- Job: ties two corner legs of a machine base together at the top, and carries one end of the deck.
- Legs: stainless square tubes, 50 mm wide, with 1,020 mm between their facing sides. The rail's top and outer faces lie flush with theirs.
- Datum: middle of the span, top face, outer face.
- Deck: rests on two pads, 40 mm along the rail and 30 across, at ±300 mm. Worst load is 600 N on each.
- Light channel: held to the outer face by M5 screws at ±400 mm, 25 mm below the top.
- Side panel: hangs from M6 screws that enter from below at ±250 mm, 25 mm in from the outer face.
- Once the frame is joined, nobody can reach behind these screws.
- Environment: indoors, wiped down wet.
- Quantity: 80 a year.

The rail is a short beam between two stainless legs, so it is the same kind of stock: 50 × 50 × 3 mm tube in 304, sawn square to 1,020 mm and welded in. The matching section brings the top and outer faces flush without packing.

The two pads load it 210 mm from each end, so the moment between them is 600 × 210 = 126,000 N mm. At the holes in the lower face the nominal stress stays under 20 MPa. Stiffness and easy welding set the wall, not strength.

A 3 mm wall is thin for a thread, and its back is closed off. Each screw therefore gets a blind rivet nut. That takes Ø7 holes for M5 at ±400 mm in the outer face and Ø9 holes for M6 at ±250 mm in the lower face. All four go through one wall only and are drilled in a jig before welding.

The part in FreeCAD (millimetres):

```python
"""Short top rail. The origin is the tube's centre at mid-span, 25 below the top face and 25 in from the outer face, which looks toward -y; z is up."""

import FreeCAD as App
import Part
from FreeCAD import Vector


def both(size):
    return -size, size


RIVET_NUT = {4: (6, 9, 5), 5: (7, 10, 6), 6: (9, 12, 7)}  # thin head, knurled: hole, length as set, thread
UP = Vector(0, 0, 1)
BACK = Vector(0, 1, 0)
LENGTH = 1800
WIDTH = 1170
HALVES = (LENGTH / 2, WIDTH / 2)  # of a long and of a short side
TUBE, TUBE_WALL, TUBE_R = 50, 3, 5
RAIL_IN = 50  # from the skin to a rail's middle
RAIL_END = RAIL_IN + TUBE / 2
PANEL_SCREW_X = ((-600, -140, 140, 600), both(300))
PANEL_PIN_X = (PANEL_SCREW_X[0], both(250))
CHANNEL_SCREW_X = ((-700, 0, 700), both(400))


def boss(way, points, d, length):
    """A round from each point along way."""
    return [Part.makeCylinder(d / 2, length, Vector(*p), way) for p in points]


def drill(shape, way, points, d, depth):
    return shape.cut(boss(way, points, d, depth))


def nut_holes(shape, way, points, m, wall):
    return drill(shape, way, points, RIVET_NUT[m][0], wall)


def rounded_bar(length, size, radius):
    """A square bar along x, centred on the origin, with its long edges rounded."""
    bar = Part.makeBox(length, size, size, Vector(-length / 2, -size / 2, -size / 2))
    long_edges = [e for e in bar.Edges if e.BoundBox.XLength > length / 2]
    return bar.makeFillet(radius, long_edges)


def rail(half):
    """A frame tube along x, between two legs of a side."""
    length = 2 * (half - RAIL_END)
    outside = rounded_bar(length, TUBE, TUBE_R)
    inside = rounded_bar(length, TUBE - 2 * TUBE_WALL, TUBE_R - TUBE_WALL)
    return outside.cut(inside)


def top_rail(side):
    tube = rail(HALVES[side])
    tube = nut_holes(tube, BACK, [(x, -TUBE / 2, 0) for x in CHANNEL_SCREW_X[side]], 5, TUBE_WALL)
    tube = nut_holes(tube, UP, [(x, 0, -TUBE / 2) for x in PANEL_PIN_X[side]], 6, TUBE_WALL)
    return tube


def make_short_top_rail():
    return top_rail(1)


result = make_short_top_rail()
Part.show(result)
```
